Between a robot thumb's base and its tip, this link spans two parallel 3 mm pins 51 mm apart; it bends 80° on the first and carries the tip through 100° on the second. The base offers a tongue 8 mm wide, rounded at 6.5 mm about the first pin and bored 3.2 mm, while the tip has a fork 8.6 mm wide that grips the second pin. A closing and an opening line, 0.8 mm thick, reach the link 2 mm to the palm side of the first pin and 4.2 mm behind it, and enter the tip in the same places. Either may pull 119 N. A cover 16.6 mm wide inside lies 6.5 mm behind the pins, the palm side may stand out 10 mm, and 50 links a year are required.

The base brings a tongue and the tip a fork, so this link has a fork at its root and a tongue at its end. It is printed in ABS on its back: the layers then run along the link, and bending does not pull them apart.

The link is 16 mm wide. An 8.6 mm slot leaves cheeks of 3.7 mm, reamed to 2.97 mm so that the first pin stays put. The far tongue is 8 mm wide with a free 3.2 mm bore. Its pin carries a line's pull on the tip, 119 N over 8 × 3 mm, about 5 MPa; what a line presses on the tongue as it turns stays in the tongue.

A 2.4 mm slot in the tongue runs down to a ring of 5.6 mm radius, which keeps the line 6 mm from the pin. Two 1.8 mm holes carry the lines through the body. The closing line leaves over lips of 4 mm radius because it bends most. A rounded pad stands 8 mm out on the palm side.

The model, in CadQuery:

```python
"""Thumb first link."""

import math
import cadquery as cq

PLAY = 0.3  # between printed faces that move
CHANNEL_D = 1.8
BENT_LIP = (4, 50)
SMALL_LIP = (1.5, 50)
LINK_W, LINK_R, PAD_X, SHOULDER, LINK_BEVEL = 16, 6.5, 8, 8, 2
TONGUE_W, GROOVE_W, RING_R = 8, 2.4, 5.6
WAY_X, WAY_LIP = {1: 2, -1: -4.2}, {1: BENT_LIP, -1: SMALL_LIP}  # closing and opening tendon
PIN_SEAT = 2.97
PIN_BORE = 3.2
LENGTHS = {"Thumb": (51, 37)}


def block(x, y, z):
    return cq.Workplane("XY").box(x[1] - x[0], y[1] - y[0], z[1] - z[0], centered=False).translate((x[0], y[0], z[0]))


def bore(z, d, depth, mouth):
    """A hole along y, centred at height z, with a 45 degree countersink at either end."""
    r, half = d / 2, depth / 2
    return (
        cq.Workplane("XY", origin=(0, 0, z))
        .polyline([(0, -half), (r + mouth, -half), (r, mouth - half), (r, half - mouth), (r + mouth, half), (0, half)])
        .close()
        .revolve(360, (0, 0), (0, 1))
    )


def fairlead(x, z, d, depth, lip):
    """A hole for a tendon, belled out at either end by a lip of a radius and an angle."""
    radius, angle = lip

    def at(degrees):
        u, w = polar(radius, degrees)
        return d / 2 + radius - u, polar(radius, angle)[1] - w

    mouth, middle, throat = at(angle), at(angle / 2), at(0)
    return (
        cq.Workplane("XZ", origin=(x, 0, z))
        .lineTo(*mouth)
        .threePointArc(middle, throat)
        .lineTo(throat[0], depth - throat[1])
        .threePointArc((middle[0], depth - middle[1]), (mouth[0], depth - mouth[1]))
        .lineTo(0, depth)
        .close()
        .revolve(360, (0, 0), (0, 1))
    )


def oval(z, x, y, full, seam=0):
    """A closed section between the x and y given; full is 2 for an ellipse, more for a squarer one. It is two curves that meet at the angle seam."""
    def at(degrees):
        c, s = polar(1, degrees)
        r = (abs(c) ** full + abs(s) ** full) ** (-1 / full)
        return cq.Vector((x[0] + x[1] + (x[1] - x[0]) * r * c) / 2, (y[0] + y[1] + (y[1] - y[0]) * r * s) / 2, z)

    halves = [[start + 15 * k for k in range(13)] for start in (seam, seam + 180)]
    return cq.Wire.assembleEdges([
        cq.Edge.makeSpline(
            [at(a) for a in half],
            tangents=[(at(a + 0.15) - at(a - 0.15)) * 50 for a in (half[0], half[-1])],
            parameters=list(range(13)),
            scale=False,
        )
        for half in halves
    ])


def polar(r, degrees):
    return r * math.cos(math.radians(degrees)), r * math.sin(math.radians(degrees))


def tongue(z):
    """A hinge's tongue about the pin at height z, slotted down to the ring that the tendons run over."""
    def disc(r):
        return cq.Workplane("XZ").circle(r).extrude(TONGUE_W / 2, both=True)

    blade = disc(LINK_R).union(block((-LINK_R, LINK_R), (-TONGUE_W / 2, TONGUE_W / 2), (-SHOULDER, 0)))
    groove = block((-9, 9), (-GROOVE_W / 2, GROOVE_W / 2), (-9, 9)).cut(disc(RING_R))
    return blade.cut(groove).translate((0, 0, z))


def link_stock(end):
    """A link from its round root to end, bevelled at the back and rounded at the pad."""
    stock = (
        cq.Workplane("XZ")
        .moveTo(-LINK_R, 0)
        .threePointArc((0, -LINK_R), (LINK_R, 0))
        .lineTo(LINK_R, end + 4)
        .lineTo(-LINK_R, end + 4)
        .close()
        .extrude(LINK_W / 2, both=True)
        .faces("|Y")
        .edges()
        .chamfer(LINK_BEVEL)
        .cut(block((-20, 20), (-20, 20), (end, end + 10)))
    )
    rows = [(SHOULDER + 1, 6, 5.5), (SHOULDER + 4, PAD_X, 7.6), (end - 4, PAD_X, 7.6), (end - 1, 6, 5.5)]
    pad = cq.Solid.makeLoft([oval(z, (-3, x), (-half, half), 3.2) for z, x, half in rows], True)
    return stock.union(cq.Workplane(obj=pad))


length = LENGTHS["Thumb"][0]
half = TONGUE_W / 2 + PLAY

part = (
    link_stock(length - SHOULDER)
    .cut(block((-12, 12), (-half, half), (-12, SHOULDER)))
    .cut(bore(0, PIN_SEAT, LINK_W, 0.3))
    .union(tongue(length))
    .cut(bore(length, PIN_BORE, TONGUE_W, 0.3))
)
for side in (-1, 1):
    part = part.cut(fairlead(WAY_X[side], SHOULDER, CHANNEL_D, length - 2 * SHOULDER, WAY_LIP[side]))

result = part
```
